Each drawer of a steel cabinet runs on two slides, and each slide needs a beam between the front and rear posts. There are eight in a cabinet, so 200 a year; one design must serve left and right.

Measure from the beam's front end. The posts cover the first 65 mm and everything from 510 to 590 mm. Between the slide's back and the posts there are 27 mm, of which about 2 mm go to shims. The slide, 45 mm high, takes M4 screws at 115 and 458 mm. On the right, a bolt lock of 18 × 22 × 100 mm must sit inside, its 8.8 mm nose pointing up at 8 mm, 8.5 mm out from the slide's back, and its M3 screws at mid-height, at 76 and 94 mm; the bolt takes up to 1,000 N. On the left, M8 × 1 switches look up at 9 and 509 mm, 11 mm out from the slide's back. A loaded drawer weighs 34 kg and comes out 500 mm.

The lock decides the section. A 40 × 25 × 3 mm channel has 34 × 22 mm inside, which takes the 18 × 22 mm lock, and its 25 mm depth with 2 mm of shims fills the gap to the posts. The slide sits on the web's back, with its screws put in from inside the channel.

Strength is no issue. With the drawer right out, the front slide screw carries about 340 N, and the channel bends at under 10 MPa.

I saw it to 570 mm, so that it ends on both posts and can be welded there over the shims. The same holes go into all eight. One flange has a 9 mm hole for the lock's nose; there 1,000 N presses on 8.8 × 3 mm, or 38 MPa. The other has the two switch threads. Turned over, the piece fits the other side. It is mild steel, coated after welding.

The model, in OpenSCAD:

```openscad
// Slide carrier. z runs back from its front end, and y from the slide toward the posts; x is up on the cabinet's right side and down on its left.

$fn = 96;
eps = 0.01;

CLEAR_4 = 4.5;
CLEAR_8 = 9;

SLIDE_L = 500;
SLIDE_SET = 7;
SLIDE_FIXED = [110, 453];
LOCK = [18, 100, 22];
LOCK_SCREWS = [68, 86];
LOCK_SCREW_D = 3;
BOLT_IN = 8.5;
BOLT_Y = 10;
FLAG_Y = 511;
SWITCH_D = 8;
SWITCH_IN = 11;
SWITCH_Y = [FLAG_Y - SLIDE_L, FLAG_Y];
CARRIER = [40, 25, 3];
CARRIER_LENGTH = 570;
CARRIER_SET = 2;  // behind a shut drawer's front

wide = CARRIER[0];
high = CARRIER[1];
wall = CARRIER[2];

// Directions that the holes' entry sides face
FACE_LEFT = [0, -90, 0];   // -X
FACE_RIGHT = [0, 90, 0];   // +X
FACE_SLIDE = [90, 0, 0];   // -Y

// A hole through the wall, entering at a point on its outer face.
module wall_hole(way, at, d) {
    translate(at)
        rotate(way)
            translate([0, 0, -wall - eps])
                cylinder(d = d, h = wall + 2 * eps);
}

module channel() {
    linear_extrude(CARRIER_LENGTH)
        difference() {
            translate([-wide / 2, 0])
                square([wide, high]);
            translate([wall - wide / 2, wall])
                square([wide - 2 * wall, high - wall + eps]);
        }
}

module carrier() {
    difference() {
        channel();

        // slide
        for (x = SLIDE_FIXED)
            wall_hole(FACE_SLIDE, [0, 0, SLIDE_SET - CARRIER_SET + x], CLEAR_4);

        // nose
        wall_hole(FACE_RIGHT, [wide / 2, BOLT_IN, BOLT_Y - CARRIER_SET], CLEAR_8);

        // lock
        for (y = LOCK_SCREWS)
            wall_hole(FACE_SLIDE, [wide / 2 - wall - LOCK[2] / 2, 0, BOLT_Y - CARRIER_SET + y], LOCK_SCREW_D);

        // switches
        for (y = SWITCH_Y)
            wall_hole(FACE_LEFT, [-wide / 2, SWITCH_IN, y - CARRIER_SET], SWITCH_D);
    }
}

carrier();
```
